A crawler's camera head plugs into its carrier, and this ring draws the joint together and holds it. Stations run rearward along the head's axis. The head's stainless spindle is 22 mm in diameter and has a flange, 36 mm across, from 106.5 to 109 mm. The flange must be pulled against the carrier's stainless socket, which has an M40 × 1 outside thread from 110.5 to 114.3 mm and a 44 mm shoulder at 116.3 mm. Ahead of the flange, the head's housing turns without end round the fixed spindle: it is 56 mm across up to 97 mm, then a 36 mm nose up to 104 mm. The ring must not touch it. A jam can put 27 N·m of bending on the joint, and gas pushes it apart with 86 N. Fitters undo it on site, wet and dirty. Need: 200 a year.

The thread will be undone many times against a stainless socket, and stainless on stainless tends to seize. I turn the ring from C360 brass and nickel-plate it.

An inner lip, 2 mm thick with a 28 mm hole, passes over the spindle and bears on the flange. Bending of 27 N·m puts about 27,000 / (π × 16²) = 34 N/mm on the lip, 2.5 mm from its root. With the gas force that makes about 130 MPa at the worst spot, which brass bar only just carries.

Ahead of the lip the bore is 37 mm, so the turning nose has 0.5 mm all round and 0.5 mm at its end. The ring starts at 97.5 mm, 0.5 mm behind the housing, and ends at 116 mm, 0.3 mm short of the socket's shoulder, so it always tightens on the flange. It is 44 mm outside, flush with the socket. Two 3 mm holes take a pin spanner when it sticks.

The model, in build123d:

```python
"""Collar. z runs rearward along the head's axis, and its values are the stations."""

from build123d import *

LEAD = 0.5  # lead-in chamfer
X = Vector(1, 0, 0)
SIDES = (-1, 1)  # the two opposite sides of the ring, along x
COLLAR_D, COLLAR_X0, COLLAR_X1, COLLAR_THREAD = 44, 97.5, 116, 40
SPINDLE_FLANGE = (106.5, 109)


def along(point, way, across=None):
    """A place at point whose z runs along way."""
    return Location(Plane(origin=point, z_dir=way, x_dir=across))


def outline(*points):
    with BuildSketch(mode=Mode.PRIVATE) as sketch:
        with BuildLine():
            Polyline(*points, close=True)
        make_face()
    return sketch.sketch


def turned(*points, mode=Mode.ADD, place=Location()):
    """Revolves a profile of (diameter, z) about z."""
    section = place * Plane.XZ.location * outline(*[(d / 2, z) for d, z in points])
    revolve(section, Axis.Z.located(place), mode=mode)


def stepped(z, steps, lead, sign, mouths):
    """The profile of a stepped shaft (sign 1) or bore (-1), its outside corners chamfered."""
    points = [(0, z)]
    for k, (d, end) in enumerate(steps):
        before = min(lead, max(0, sign * (d - steps[k - 1][0]) / 5)) if k else lead * mouths[0]
        after = min(lead, max(0, sign * (d - steps[k + 1][0]) / 5)) if k + 1 < len(steps) else lead * mouths[1]
        points += [(d - 2 * sign * before, z), (d, z + before)] if before > 0.1 else [(d, z)]
        points += [(d, end - after), (d - 2 * sign * after, end)] if after > 0.1 else [(d, end)]
        z = end
    return points + [(0, z)]


def shaft(z, *steps, lead=LEAD, place=Location()):
    """Round stock from z through steps of (diameter, where it ends)."""
    turned(*stepped(z, steps, lead, 1, (1, 1)), place=place)


def bore(z, *steps, lead=LEAD, mouths=(1, 1), place=Location()):
    """A bore from z through steps of (diameter, where it ends); mouths says which ends have a lead-in."""
    turned(*stepped(z, steps, lead, -1, mouths), mode=Mode.SUBTRACT, place=place)


def groove(d0, d1, z0, z1, place=Location()):
    turned((d0, z0), (d1, z0), (d1, z1), (d0, z1), mode=Mode.SUBTRACT, place=place)


def sink(points, way, *profile):
    """Sinks a hole of that profile, (diameter, depth), at each point."""
    with BuildPart(mode=Mode.PRIVATE) as tool:
        turned((0, profile[0][1]), *profile, (0, profile[-1][1]))
    with Locations(*[along(point, way) for point in points]):
        add(tool.part, mode=Mode.SUBTRACT)


def drill(points, way, d, depth, lead=0):
    sink(points, way, *([(d + 2 * lead, 0), (d, lead)] if lead else [(d, 0)]), (d, depth))


lip = SPINDLE_FLANGE[0]
with BuildPart() as collar:
    shaft(COLLAR_X0, (COLLAR_D, COLLAR_X1), lead=0.3)
    bore(COLLAR_X0, (37, lip - 2), (28, lip), (COLLAR_THREAD, COLLAR_X1), lead=0.3)
    groove(COLLAR_THREAD - 1, COLLAR_THREAD + 0.4, lip, lip + 2.5)
    for s in SIDES:
        drill([(s * COLLAR_D / 2, 0, COLLAR_X0 + 4)], -s * X, 3, 5)  # for a pin spanner

result = collar.part
```
